A vacuum gauge sits on a KF16 joint and must come off by hand. The clamp round it has two halves; this is the one that swings free.

Datum is the joint's axis and mid-plane, with this half on +x. The two flange rims are 30 across and 3 thick, with 15° backs, and a centring ring holds them 3.9 apart. The necks are up to 18 across. At y -23 a link, 1.9 thick and 8 wide, joins the halves; its 3 mm pin stands at x 7, is fixed in this half and turns in the link. At y 25.5 an M5 bolt swings in from the other half in the mid-plane, and a thumb nut with an 11 mm foot pulls against this half at x 11. The nut is turned with 1 N m, about 1 kN of pull. Keep within 9 of the mid-plane. 200 a year.

The nut pulls 48.5 from the pin and the rims push back at 23, so the rims get 1000 x 48.5 / 23 = 2.1 kN and the pin the remaining 1.1 kN. That calls for solid metal: stainless 304, milled, 15 high.

The groove has the rims' own 15° slopes and draws them together as the jaw closes. Its root is 34.5 across, 2.25 a side outside the rims, so only the slopes bear. The jaw ends 1.5 short of the joint's centre plane, so the halves can't meet before the rims are tight. A 22 bore clears the necks.

The pin is pressed into a 2.98 hole through the full height. A 2.2 slot there takes the link and leaves 11.8 of the 14 mm pin in the hole, so the pin bears with 1100 / (2.98 x 11.8) = 31 MPa. At the other end a 6.6 slot, open outward, lets the bolt swing in. It leaves 4.2 of metal on each side, and the nut's foot bears on the inner 2.2.

The model, in build123d:

```python
"""Clamp jaw."""

from math import radians, tan
from build123d import *

KF_WEB = 3.9
KF_D = 30
KF_RIM = 3
KF_TAPER = 15
KF_ROOT = 34.5
CLAMP_H = 15
CLAMP_PIN = (7, -23)
CLAMP_BOLT_V = 25.5
CLAMP_LUG = 11
CLAMP_BORE = 22
PIN_SEAT = 2.98
JAW_OUTLINE = [(1.5, 8), (7, -8), (7, -14.5, 7), (2.5, -19), (2.5, -28, 4), (12, -28, 4), (13, -18, 7), (21, -9), (21, 9), (CLAMP_LUG, 18, 7), (CLAMP_LUG, 31, 2), (1.5, 31)]
LINK_SLOT, BOLT_SLOT = (2.2, CLAMP_PIN[1] + 4.5), (6.6, CLAMP_BOLT_V - 5.5)  # width, and the place of its root
CUT = Mode.SUBTRACT
BASE = (Align.CENTER, Align.CENTER, Align.MIN)


def block(x0, x1, y0, y1, z0, z1, mode=Mode.ADD):
    with Locations(((x0 + x1) / 2, (y0 + y1) / 2, (z0 + z1) / 2)):
        Box(abs(x1 - x0), abs(y1 - y0), abs(z1 - z0), mode=mode)


def boss(d, length, *places, mode=Mode.ADD):
    with Locations(*(places or [(0, 0, 0)])):
        Cylinder(d / 2, length, align=BASE, mode=mode)


def drill(d, depth, *places):
    boss(d, depth, *places, mode=CUT)


def outline(points, plane=Plane.XY):
    """A sketch through points (u, v), or (u, v, corner radius)."""
    with BuildSketch(plane) as sketch:
        Polygon(*[p[:2] for p in points], align=None)
        for u, v, r in (p for p in points if len(p) == 3):
            fillet(sketch.vertices().sort_by_distance((u, v, 0))[0], r)
    return sketch.sketch


def prism(points, length, plane=Plane.XY, mode=Mode.ADD):
    extrude(outline(points, plane), length, dir=plane.z_dir, mode=mode)


def turned(points, mode=Mode.ADD):
    """Revolves points (r, z) about z."""
    revolve(outline(points, Plane.XZ), Axis.Z, mode=mode)


def clamp_jaw():
    """One half of a KF16 clamp, on the +x side of its axis."""
    half, bore, root, slope = CLAMP_H / 2, CLAMP_BORE / 2, KF_ROOT / 2, tan(radians(KF_TAPER))
    wide = lambda r: KF_WEB / 2 + KF_RIM + (KF_D / 2 - r) * slope
    prism(JAW_OUTLINE, CLAMP_H, Plane.XY.offset(-half))
    turned([(0, -half), (bore, -half), (bore, -wide(bore)), (root, -wide(root)), (root, wide(root)), (bore, wide(bore)), (bore, half), (0, half)], CUT)
    drill(PIN_SEAT, CLAMP_H, (*CLAMP_PIN, -half))
    for width, v in (LINK_SLOT, BOLT_SLOT):
        block(0, CLAMP_BORE, v, 2 * v, -width / 2, width / 2, CUT)


with BuildPart() as jaw:
    clamp_jaw()

result = jaw.part
```
